On a lathe's saddle, one cross rail has to be held sideways against a shoulder 4 mm high. Four of these parts, in a row along the 640 mm rail, press on its other flank.

Measured from the rail's flank and foot:

- A groove runs beside the rail. Its floor is 6 mm below the foot. The near wall is set back 1 mm under the rail. The far wall leans outward by 10 degrees and is 14 mm from the flank at a height of 4 mm.
- M5 threads in the floor: 6.8 mm from the flank, in pairs 80 mm apart, one pair every 160 mm.
- Runner blocks pass over the groove 6 mm above the foot.
- Sideways load from the cut: 4 kN, at worst on one piece.
- Oil and some coolant are present.

Yearly need: 1,200.

Screws pulling straight down have to push a rail sideways, and a wedge turns one into the other. One side is upright and bears on the rail; the other leans 10 degrees, like the groove's wall. With friction of 0.15 the side force is about 1 / (tan 18.5° + 0.15) = 2 times the screws' pull.

The section is 14 mm wide at the top and 9 mm high. That leaves 1 mm to the groove's floor, so the wedge can be drawn down and close 1 x tan 10° = 0.18 mm of play. It touches the rail over 4 mm of height, as the shoulder does opposite.

Under the cut's 4 kN the pressure is 4,000 / (156 x 4) = 6.4 N/mm². Even without friction only 4 kN x tan 10° = 0.7 kN would lift it, on two M5 screws.

The blocks pass 2 mm above, so the heads are sunk 5 mm, flush with the top. At 156 mm long, neighbours stay 4 mm apart.

It is sawn from bright C45 flat bar, and the flank is milled in tilted jaws.

CAD program (build123d, mm):

```python
"""Rail wedge. Its top lies on z = 0. The side on x = 0 presses the rail's foot against the shoulder, at the shoulder's height"""

import math
from build123d import *

CLEAR = {5: 5.5, 6: 6.6, 8: 9, 10: 11, 12: 13.5, 16: 17.5}
COUNTERBORE = {5: 10, 6: 11, 8: 14.5, 10: 17.5, 12: 20}
WEDGE_LENGTH = 156
WEDGE_WIDTH = 14
WEDGE_HEIGHT = 9
WEDGE_ANGLE = 10
WEDGE_SCREWS = 80
WEDGE_GRIP = 4
CUT = Mode.SUBTRACT


def outline(points, radius=0):
    """A polygon; a third number after a corner is its own radius."""
    with BuildSketch() as shape:
        Polygon(*[p[:2] for p in points], align=None)
        for p in points:
            if r := p[2] if len(p) > 2 else radius:
                fillet(shape.vertices().sort_by_distance((*p[:2], 0))[0], r)
    return shape.sketch


def prism(axis, span, points, radius=0):
    """An outline drawn along "x" (points are y, z), "y" (x, z) or "z" (x, y)."""
    plane = {"x": Plane.YZ.offset(span[0]), "y": Plane.XZ.offset(-span[1]), "z": Plane.XY.offset(span[0])}[axis]
    with BuildPart() as bar:
        with BuildSketch(plane):
            add(outline(points, radius))
        extrude(amount=span[1] - span[0])
    return bar.part


def round_bar(diameter, z0, z1, mode=Mode.ADD):
    with Locations((0, 0, (z0 + z1) / 2)):
        Cylinder(diameter / 2, abs(z1 - z0), mode=mode)


def bore(diameter, z0, z1):
    round_bar(diameter, z0, z1, CUT)


def screw_holes(places, d, grip, sunk=0):
    """Clearance holes down -z from where the heads bear, and counterbores above."""
    with Locations(*places):
        bore(CLEAR[d], -grip, 0)
        if sunk:
            bore(COUNTERBORE[d], 0, sunk)


WEDGE_LEAN = math.tan(math.radians(WEDGE_ANGLE))
WEDGE_HEADS = [Pos(6.8, side * WEDGE_SCREWS / 2, WEDGE_GRIP - WEDGE_HEIGHT) for side in (-1, 1)]

with BuildPart() as wedge:
    add(prism("y", (-WEDGE_LENGTH / 2, WEDGE_LENGTH / 2), [(0, 0), (0, -WEDGE_HEIGHT), (WEDGE_WIDTH - WEDGE_HEIGHT * WEDGE_LEAN, -WEDGE_HEIGHT), (WEDGE_WIDTH, 0)]))
    screw_holes(WEDGE_HEADS, 5, WEDGE_GRIP, WEDGE_HEIGHT)

result = wedge.part
```
